Each brush head of a cleaning robot swings on two steel pins held in aluminium arms. Give the pin a bearing in the arm.
- The arm is 16 mm thick with a 16 mm bore.
- The pin is 11.92 mm in diameter and turns with the head.
- A lug of the head stands beside the arm, 1.7 mm from its face, and must not rub on it.
- Movement is 10 degrees either way, each time the head meets a panel frame.
- The load on one pin is 410 N when the robot pushes squarely against an obstacle with all its pull.
- Dirty water runs over the joint, and nobody will grease it.
- The robots need 1,200 a year.

Ungreased and wet, with slow small swings: acetal suits that, and it turns cleanly from rod. The load is light, since 410 N over 12 × 17 mm is 2 MPa.

The body is 16.1 mm for a press fit in the 16 mm bore. It reaches 15.5 mm into the arm and so stops half a millimetre short of the far face. The bore is reamed to 12.1 mm. Pressing closes it a little and still leaves the pin free.

A flange 20 mm across and 1.5 mm thick lies between arm and lug. It fills the 1.7 mm gap but for 0.2 mm, so the head can't wander sideways and aluminium never rubs on aluminium. It also stops the bush at the right depth. Edges have 0.3 mm chamfers, which lead it into the arm.

The part in build123d (millimetres):

```python
"""Pivot bush."""

from build123d import *

LEAD_IN = 0.5
PLASTIC_GRIP = 0.1
PIVOT_D = 12
ARM_T = 16
BUSH_D = 16
BUSH_FLANGE = 1.5
PIVOT_BUSH, BUSH_BORE = [(20, BUSH_FLANGE), (BUSH_D + PLASTIC_GRIP, BUSH_FLANGE + ARM_T - 0.5)], PIVOT_D + 0.1


def outline(points, radius=0, plane=Plane.XY):
    area = sum(a[0] * b[1] - a[1] * b[0] for a, b in zip(points, points[1:] + points[:1]))
    with BuildSketch(plane) as sketch:
        Polygon(*(points if area > 0 else points[::-1]), align=None)
        if radius:
            fillet(sketch.vertices(), radius)
    return sketch.sketch


def stepped(steps, bore=False, lead=LEAD_IN):
    """(radius, z) along a row of (diameter, z at its end), with a lead-in chamfer on every outer corner."""
    out, points = -1 if bore else 1, []
    points += [(steps[0][0] / 2 - out * lead, 0), (steps[0][0] / 2, lead)]
    for (d, z), (next_d, _) in zip(steps, steps[1:]):
        r, next_r, c = d / 2, next_d / 2, min(lead, abs(next_d - d) / 6)
        rising = (next_r - r) * out > 0
        if abs(next_d - d) < 0.4:  # too small for a shoulder: a short taper
            points += [(r, z - lead), (next_r, z)] if rising else [(r, z), (next_r, z + lead)]
        else:
            points += [(r, z), (next_r - out * c, z), (next_r, z + c)] if rising else [(r, z - c), (r - out * c, z), (next_r, z)]
    return points + [(steps[-1][0] / 2, steps[-1][1] - lead), (steps[-1][0] / 2 - out * lead, steps[-1][1])]


def section(outside, inside=None, lead=LEAD_IN):
    """Half the section of a round piece."""
    within = stepped(inside, True, lead) if inside else [(0, 0), (0, outside[-1][1])]
    return outline(stepped(outside, lead=lead) + within[::-1], plane=Plane.XZ)


with BuildPart() as bush:
    revolve(section(PIVOT_BUSH, [(BUSH_BORE, PIVOT_BUSH[-1][1])], 0.3), Axis.Z)

result = bush.part
```
